This is the first and fastest wheel after the motor of a mini servo that reverses many times a second, so low inertia matters.

Interfaces, in mm above the thrust face that its pinion runs on:

- Motor pinion: brass, 7 teeth, module 0.3, 20°, shift +0.65, tip 2.95, at 6.95 centres, from −0.5 to 1.0. Reduction 40:7.
- It is fixed on a steel pinion's stub, 0 to 0.9: 11 teeth, module 0.3, shift +0.8, turned to 3.7 over the tips.
- It turns in a well of 12.2 mm diameter with its floor at −0.3. Another wheel passes above at 1.15.
- Peak torque 0.053 N m; up to 5,950 rpm; greased.
- Yearly need: 3,000.

The load is small: 0.053 N m at a working radius of 5.91 mm is 9 N, or 33 MPa over face times module. Steel would be stronger than needed here, so I use aluminium 7075-T6, which has little more than a third of steel's inertia at the same size.

The ratio gives 40 teeth. A shift of −0.96 brings them to the 6.95 mm centres, and the 12 mm tip circle leaves 0.1 mm to the well. The wheel is a flat disc 0.9 mm thick, as long as the stub, and lies wholly within the motor pinion's teeth.

The blank is turned, broached and hobbed. The broached hole repeats the stub's 11 teeth, 0.015 mm tight over the tips to centre and grip it. It is 0.01 mm clear on tooth thickness, so the flanks act only as keys. A 3.1 mm drilled hole clears the stub's roots.

CAD program (CadQuery, mm):

```python
"""First wheel."""

import math
import cadquery as cq

GAP = 0.1


class Gear:
    def __init__(self, module, teeth, shift, tip_d, thinned):  # thinned: what each tooth gives to the backlash
        self.module, self.teeth, self.shift, self.tip_d, self.thinned = module, teeth, shift, tip_d, thinned


WHEEL_1 = Gear(0.3, 40, -0.96, 12, 0.03)
PINION_1 = Gear(0.3, 11, 0.8, 4.25, 0.01)
PRESSURE_ANGLE = 20
FACE_1 = 0.9
STUB_D, STUB_PRESS, STUB_PLAY = (3.7, 3.1, 4.5), 0.015, 0.01  # the pinions' teeth, turned down, are pressed into their wheels: tight over the tips, clear on the flanks


def polar(radius, angle):
    return (radius * math.cos(angle), radius * math.sin(angle))


def root_d(gear):
    return gear.module * (gear.teeth - 2.5 + 2 * gear.shift)


def flank(gear, tip_d, play=0.0):
    """Radius and half angle of a tooth from root to tip: an involute, and below its base circle the flare that the hob's corner leaves."""
    pressure, pitch_r, root_r = math.radians(PRESSURE_ANGLE), gear.module * gear.teeth / 2, root_d(gear) / 2
    base_r = pitch_r * math.cos(pressure)
    involute = lambda a: math.tan(a) - a
    half = (math.pi / 2 + 2 * gear.shift * math.tan(pressure) - gear.thinned / gear.module) / gear.teeth + involute(pressure)
    corner = gear.module * (math.pi / 4 - 1.25 * math.tan(pressure))
    flare = lambda r: math.pi / gear.teeth - math.acos(root_r / r) + (math.sqrt(r**2 - root_r**2) - corner) / pitch_r
    low = max(base_r, root_r)
    points = [(r, flare(r)) for r in (root_r, (3 * root_r + low) / 4) if low > root_r]
    first, last = (math.sqrt((r / base_r) ** 2 - 1) for r in (low, tip_d / 2))
    steps = 4 if gear.shift > 0 else 2  # a pinion's flank takes two arcs
    points += [(base_r * math.hypot(1, roll), half - involute(math.atan(roll))) for roll in (first + (last - first) * k / steps for k in range(steps + 1))]
    return [(r, a + play / 2 / r) for r, a in points]


def gear_plan(gear, tip_d=None, play=0.0):
    """Spur teeth, the first on +x; with play on their thickness, the hole that takes them."""
    side, pitch = flank(gear, tip_d or gear.tip_d, play), 2 * math.pi / gear.teeth
    (root_r, root_a), tip_r = side[0], side[-1][0]
    plan = cq.Workplane("XY").moveTo(*polar(root_r, -root_a))
    for at in (k * pitch for k in range(gear.teeth)):
        rising = [polar(r, at - a) for r, a in side]
        falling = [polar(r, at + a) for r, a in reversed(side)]
        for k in range(1, len(side) - 1, 2):
            plan = plan.threePointArc(rising[k], rising[k + 1])
        plan = plan.threePointArc(polar(tip_r, at), falling[0])
        for k in range(1, len(side) - 1, 2):
            plan = plan.threePointArc(falling[k], falling[k + 1])
        plan = plan.threePointArc(polar(root_r, at + pitch / 2), polar(root_r, at + pitch - root_a))
    return plan.close()


def hub_bore(hub):
    """The drilled hole clears the stub's roots."""
    return round(root_d(hub) + GAP, 1)


def cut_hub(body, hub, stub_d, depth):
    """Cuts the toothed hole that grips and centres a stub by its tips; the flanks key it."""
    teeth = gear_plan(hub, stub_d - STUB_PRESS, STUB_PLAY).extrude(depth)
    bore = cq.Workplane("XY").circle(hub_bore(hub) / 2).extrude(depth)
    return body.cut(teeth).cut(bore)


gear = WHEEL_1
face = FACE_1
hub = PINION_1
stub_d = STUB_D[0]

result = cut_hub(gear_plan(gear).extrude(face), hub, stub_d, face)
```
